Four posts stand in each magnetic gripping head, 720 a year in all, and each does three jobs. Measured down from the top of the head's 4 mm lid, a post hangs from the lid, holds a 4 mm plate (12.4 mm hole) with its top at 111 mm, and ends on the thin floor at 182 mm, which it must back up.

A magnet carrier slides on the post in 8 mm long plain bushes of 10.05 mm bore, which travel between 121.5 and 169.5 mm. Strong magnets pass about 35 mm from the post's centre, with a radius of 22.5 mm. The air cylinders on the plate can load each post with 585 N. The head is wiped down in use.

Magnets slide past within millimetres, so the post must not be magnetic: plain steel would be pulled sideways and make the carrier drag. It is turned from 16 mm bar in 304, which also won't rust where it rubs.

Its diameters step down from the lid, so everything goes on from below. The 16 mm body is 107 mm long and ends in a shoulder that sets the plate's height. Next come 8 mm for an M12 x 1 thread, just enough for the plate and a 4 mm nut. The last 63 mm are a 9.96 mm guide for the bushes, which stop 2.5 mm short of the nut when raised.

An M6 thread, 14 mm deep, takes the screw through the lid.

Strength is no issue. The relief groove above the thread is 10.4 mm across, and 585 N gives 7 MPa there. Length matters more, because the post's end fixes how far the floor can rise towards the magnets.

The part in FreeCAD (millimetres):

```python
"""Guide post."""

import FreeCAD as App
import Part
from FreeCAD import Vector

PITCH = {3: 0.5, 4: 0.7, 5: 0.8, 6: 1, 8: 1.25, 10: 1.5, 12: 1.75, 16: 2, 20: 2.5}
SLIP = 0.02
HEAD_H = 183
FLOOR_T = 1
LID_T = 4
LIFT_STROKE = 40
LIFT_NOSE = 9
MAGNET_H = 15
MAGNET_GAP = 0.5
CARRIER_T = 5
CARRIER_Z = -HEAD_H + FLOOR_T + MAGNET_GAP + MAGNET_H
CARRIER_SHIM = 1.5
LIFT_PLATE_T = 4
LIFT_REACH = LIFT_STROKE + LIFT_NOSE
LIFT_PLATE_Z = CARRIER_Z + CARRIER_T + CARRIER_SHIM + LIFT_REACH - LIFT_PLATE_T
POST_D = 16
POST_THREAD = 12
POST_PITCH = 1
POST_NUT_T = 4
POST_GUIDE = 10
POST_TAP = 14


def turn(outline):
    """Revolves (radius, z) corners about Z; a third number chamfers that corner."""
    points = []
    for before, corner, after in zip(outline[-1:] + outline, outline, outline[1:] + outline[:1]):
        here = Vector(corner[0], 0, corner[1])
        if len(corner) > 2:
            for other in (before, after):
                direction = (Vector(other[0], 0, other[1]) - here).normalize()
                points.append(here + direction * corner[2])
        else:
            points.append(here)
    section = Part.Face(Part.makePolygon(points + points[:1]))
    return section.revolve(Vector(0, 0, 0), Vector(0, 0, 1), 360)


def drill_depth(size, depth):
    return depth + 3 * PITCH[size]


def blind_thread(shape, size, start, depth):
    drilled = drill_depth(size, depth)
    shape = shape.cut(Part.makeCylinder(size / 2, depth, Vector(0, 0, start - depth)))
    return shape.cut(Part.makeCylinder((size - PITCH[size]) / 2, drilled, Vector(0, 0, start - drilled)))


def relief_depth(pitch):
    return 0.8 * pitch


POST_SHOULDER, POST_NUT_END, POST_END = LIFT_PLATE_Z + LIFT_PLATE_T, LIFT_PLATE_Z - POST_NUT_T, FLOOR_T - HEAD_H
POST_RELIEF = 2

guide, root = (POST_GUIDE - 2 * SLIP) / 2, POST_THREAD / 2 - relief_depth(POST_PITCH)
post = turn([(0, POST_END), (guide, POST_END, 0.5), (guide, POST_NUT_END), (POST_THREAD / 2, POST_NUT_END, 0.5),
             (POST_THREAD / 2, POST_SHOULDER - POST_RELIEF), (root, POST_SHOULDER - POST_RELIEF),
             (root, POST_SHOULDER), (POST_D / 2, POST_SHOULDER), (POST_D / 2, -LID_T, 0.5), (0, -LID_T)])
post = blind_thread(post, 6, -LID_T, POST_TAP)

result = post
Part.show(result)
```
